Background: each leg of a measuring transformer's core carries one coil, and this part holds and insulates it.
- The leg is 10 x 20 mm, and may be 0.3 mm thicker when the core has one lap too many. The part slides on from the leg's end.
- Winding: 60 turns of 1.4 mm enamelled wire in two layers, about 3 mm of build, with 0.15 mm of tape over it.
- Both wire tails leave at the same end, side by side, on the side away from the busbar, each in a 2.7 mm sleeve.
- Space in the housing: 57.4 mm along the leg, 30.6 mm front to back, and 11.7 mm from the leg's centre towards the busbar.
- The copper may reach 110 °C. The material must be UL 94 V-0.
- Two are used in each transformer, 60,000 a year, and the two legs face opposite ways.

At 110 °C and under winding tension I want a stiff, heat-resistant plastic, so it is PBT with 30% glass, V-0 grade, injection moulded.

The bore is 10.9 x 20.6 mm at its tightest, which passes a leg one lap over size with 0.3 mm a side. It widens by 0.5° towards both ends, because two mould cores meet in the middle. The tube is 13.3 x 23 mm outside, with rounded corners for the wire.

Length is 56.6 mm with flanges of 1.4 mm, leaving 53.8 mm for the winding. Thirty turns of roughly 1.5 mm over the enamel take 45 mm, so two layers are enough. The flanges stand 3.2 mm above the tube and just cover wire and tape.

A notch 7 mm wide and 2.9 mm deep passes both sleeves, 5.4 mm together. I put one on each side of both flanges, so the same part serves either leg and either way up.

The model, in CadQuery:

```python
"""Bobbin."""

from math import radians, tan
import cadquery as cq

RIB_DRAFT = 0.5
SLACK = 0.3
CORE_BUILD = 10
CORE_W = 20
CORE_STRIP = 0.3
BOBBIN_L, BOBBIN_WALL, FLANGE_T, FLANGE_OUT = 56.6, 1.2, 1.4, 3.2
LEAD_NOTCH = 7
BORE = (CORE_BUILD + CORE_STRIP + 2 * SLACK, CORE_W + 2 * SLACK)  # passes a leg that is one lap over size
TUBE = (BORE[0] + 2 * BOBBIN_WALL, BORE[1] + 2 * BOBBIN_WALL)
FLANGE = (TUBE[0] + 2 * FLANGE_OUT, TUBE[1] + 2 * FLANGE_OUT)


def parted(width, height):
    """The corners of a rectangle that is drafted both ways from a parting on x = 0."""
    x, y = width / 2, height / 2
    edge = y - x * tan(radians(RIB_DRAFT))
    return [(x, -edge), (x, edge), (0, y), (-x, edge), (-x, -edge), (0, -y)]


def bobbin_bore():
    """The upper half of the bore, narrowest in the bobbin's middle."""
    flare = BOBBIN_L * tan(radians(RIB_DRAFT))
    return (
        cq.Workplane("XY")
        .rect(*BORE)
        .workplane(offset=BOBBIN_L / 2)
        .rect(BORE[0] + flare, BORE[1] + flare)
        .loft(ruled=True)
    )


# notches for the leads
notches = (
    cq.Workplane("XY")
    .rarray(FLANGE[0], 1, 2, 1)
    .rect(2 * (FLANGE_OUT - SLACK), LEAD_NOTCH)
    .extrude(BOBBIN_L)
)
outline = cq.Workplane("XY").polyline(parted(*FLANGE)).close().extrude(BOBBIN_L).cut(notches)

flange = (
    cq.Workplane("XZ", origin=(0, 0, (BOBBIN_L - FLANGE_T) / 2))
    .polyline(parted(FLANGE[0], FLANGE_T))
    .close()
    .extrude(FLANGE[1], both=True)
    .intersect(outline)
)

tube = (
    cq.Workplane("XY")
    .polyline(parted(*TUBE))
    .close()
    .extrude((BOBBIN_L - FLANGE_T) / 2)
    .edges("|Z and (<X or >X)")
    .fillet(BOBBIN_WALL)
)

bobbin = flange.union(tube).cut(bobbin_bore()).mirror("XY", union=True)

result = bobbin
```
